- Bottom member of a field robot's side wall: it carries four posts and the lower pivots of six doors.
- Datum: middle of its length, at the doors' outer plane, level with the sill's underside.
- The wall leans inboard by 3.5°, and the sill with it. It rests on the chassis rail along its inboard edge; at the datum it stands 3.3 mm above the rail.
- Wall length 3,360 mm. Posts 60 mm square stand at ±550 and ±1,650.
- Door bays are centred at −1,100, 0 and 1,100. In each, pivots stand at ±496 from the bay's middle, 13 mm inboard of the outer plane.
- Each pivot's fixed shaft stands in a round socket, 12 mm across and 14 mm long, set to stand 2.4 mm above the sill. Its height must be adjustable until it is fixed.
- Each door weighs about 9 kg.
- Room: the floor plate starts 64 mm inboard. Stacker forks pass 52 mm above the rail, and a 10 mm seal ledge still goes on the sill, starting 29 mm inboard of the outer plane.
- 40 a year, outdoors.

With 52 mm under the forks, 10 mm taken by the ledge and 1.4 mm by the lean, about 40 mm of height is left. A 60 × 40 × 3 mm box section laid flat uses it, and its 60 mm depth matches the posts, so they stand on it flush. The chassis rail supports it from below, so ordinary S235 is enough. It is sawn to 3,360 mm.

The only machining is six 12 mm holes in the upper wall, drilled in a jig 17 mm outboard of the tube's centre line. The sockets slide in them, are set to a gauge and are then welded. That takes the frame's welding error out of the height at which the doors hang; the gaps beside the posts still depend on how true the posts are welded. A socket reaches 11.6 mm below the top, and the tube is 34 mm high inside, so the lower wall stays closed.

The model, in FreeCAD:

```python
"""Sill, about the middle of its tube: x along the wall, y up, z outboard. The brief's datum lies at y = -20, z = 30."""

import FreeCAD as App
import Part
from FreeCAD import Vector

WHEELBASE = 3060
BEAM = 160
FRONT_TUBE, REAR_TUBE = 40, 100
DECK_END = (WHEELBASE + BEAM) / 2
BODY_FRONT, BODY_REAR = -DECK_END - FRONT_TUBE, DECK_END + REAR_TUBE
BODY_L = BODY_REAR - BODY_FRONT
TUBE_W, TUBE_H, TUBE_WALL = 60, 40, 3
BAY = 1100
BAYS = [-BAY, 0, BAY]
DOOR_GAP = 4
PIVOT_IN = 20
PIVOT_DEEP = 13
BOSS_D = 12


def shifted(spots, *origins):
    return [(x + u, y + v) for u, v in origins for x, y in spots]


def rounded_bar(w, h, radius, length):
    bar = Part.makeBox(length, w, h, Vector(-length / 2, -w / 2, -h / 2))
    return bar.makeFillet(radius, [e for e in bar.Edges if e.BoundBox.XLength > length / 2])


def box_tube(w, h, wall, length):
    """Cold-formed hollow section, EN 10219, about its middle."""
    outside = rounded_bar(w, h, 2 * wall, length)
    inside = rounded_bar(w - 2 * wall, h - 2 * wall, wall, length)
    return outside.cut(inside)


def pivots(opening):
    return [(side * (opening / 2 - DOOR_GAP - PIVOT_IN), TUBE_W / 2 - PIVOT_DEEP) for side in (-1, 1)]


def door_bar(length, opening, middles, toward):
    """The bar above or below pairs of doors, with the holes for their pivot bosses in the face toward them."""
    tube = box_tube(TUBE_H, TUBE_W, TUBE_WALL, length)
    wall = -TUBE_H / 2 if toward < 0 else TUBE_H / 2 - TUBE_WALL
    holes = [
        Part.makeCylinder(BOSS_D / 2, TUBE_WALL, Vector(x, wall, z), Vector(0, 1, 0))
        for x, z in shifted(pivots(opening), *[(x, 0) for x in middles])
    ]
    return tube.cut(holes)


sill = door_bar(BODY_L, BAY - TUBE_W, BAYS, 1)

result = sill
Part.show(result)
```
